Floor of a delivery robot's steel frame; 300 a year, indoors. Datum: robot centre, x left, y rearward, mm.
- Four castors (plates 100 x 85, trail 40) below, M8 on 80 x 60, at (±163, −219) and (±163, 272); worst load 620 N on one.
- Frame posts, 20 square, on top at (±38, −220), (±190, −78), (±190, 341).
- Sprung wheels move through it at |x| 112 to 220, y −28 to 92.
- M4 screws for their modules: x ±74, y −28 to 92 in steps of 24; x ±121 and ±149, y −55 and 119.
- More M4: (±80, 158), (±80, 278), (±11, 324), (±81, −163), (±81, −103), (±33, −249).
- Bumper's M4 screws pass from below with 1 float: (±95, −250), (±187, −140).
- Cable grommets for 32 holes at (±40, −24); lidar leads rise at x 0, y −250.
- Body inside: x ±233.8, y up to 350.8.

Nearly everything bolts to this plate, so it should hold threads itself and weld to the steel posts. I cut it by laser from 4.76 S235, 440 wide and 619 long. That thickness gives an M4 thread almost seven turns, so 32 screws need no nuts; these holes are drilled and tapped in a jig.

Each castor bolt gets a 10.6 hole that centres an M8 weld nut, since nobody can hold a nut there later. The front castors are the worst placed: their axis lies 85 mm outside the line between the two nearest posts, and the wheel can trail 40 further out. Along that line, 208 long, the plate bears 620 × 125 / (208 × 4.76²/6) = 99 MPa, less than half the yield.

Two wells, 124 long and open at the sides, let the wheels through. Between them a waist 216 wide remains. The bumper's holes are 6.5 for their float. A notch 28 wide and 24 deep passes the lidar's leads. All corners of the outline are rounded at 8.

CAD program (build123d, mm):

```python
"""Base plate."""

from build123d import *

skin_t = 1.21
plate_t = 4.76
float_hole = 6.5  # M4 between two weldments, under a washer of 12
weld_nut_hole = 10.6  # DIN 929 M8
castor_holes = (80, 60)
castor_x, castor_ys = 163, (-219, 272)
length = 704
rear_in = length / 2 - skin_t
lidar_screws = [(x, -249) for x in (33, -33)]
lidar_way_w, lidar_way_l = 28, 24  # for its leads, in bracket and base plate
bumper_bosses = [(s * x, y) for s in (1, -1) for x, y in ((95, -250), (187, -140))]
base_w, base_front = 440, -268
axle_y = 32
post_x = 135
hanger_screws = [(-61, y) for y in range(-60, 61, 24)]
bridge_screws = [(x, y) for x in (14, -14) for y in (87, -87)]
well_x, well_l = 108, 124
battery_size = (300, 170, 105)
battery_y = 218
battery_screws = [(x, y) for x in (80, -80) for y in (60, -60)]
strap_screws = [(x, battery_size[1] / 2 + 21) for x in (11, -11)]  # behind the pack, open to a driver from above
motor_grommets, grommet_hole = [(40, -24), (-40, -24)], 32
driver_y = -133
driver_holes = (162, 60)
SIDES = (1, -1)
drives_at = [Pos(s * post_x, axle_y, 0) * Rot(0, 0, 90 - s * 90) for s in SIDES]


def grid(x_pitch, y_pitch):
    return [(a * x_pitch / 2, b * y_pitch / 2) for a in SIDES for b in SIDES]


base_threads = [*[tuple((at * Pos(p)).position)[:2] for at in drives_at for p in hanger_screws + bridge_screws], *lidar_screws,
                *[(x, battery_y + y) for x, y in battery_screws + strap_screws],
                *[(x, driver_y + y) for x, y in grid(*driver_holes)]]

with BuildPart() as plate:
    with BuildSketch() as blank:
        with Locations((0, base_front)):
            Rectangle(base_w, rear_in - base_front, align=(Align.CENTER, Align.MIN))
        with Locations(*[(s * (well_x + base_w / 2), axle_y) for s in SIDES]):  # wheel wells
            Rectangle(base_w, well_l, mode=Mode.SUBTRACT)
        with Locations((0, base_front)):  # the lidar's leads rise through this notch
            Rectangle(lidar_way_w, 2 * lidar_way_l, mode=Mode.SUBTRACT)
        fillet(blank.vertices(), 8)
    extrude(amount=plate_t)
    with Locations(*[(s * castor_x, y) for s in SIDES for y in castor_ys]):
        with GridLocations(*castor_holes, 2, 2):
            Hole(weld_nut_hole / 2)
    with Locations(*motor_grommets):
        Hole(grommet_hole / 2)
    with Locations(*bumper_bosses):
        Hole(float_hole / 2)
    with Locations(*base_threads):
        Hole(4 / 2)  # M4

result = plate.part
```
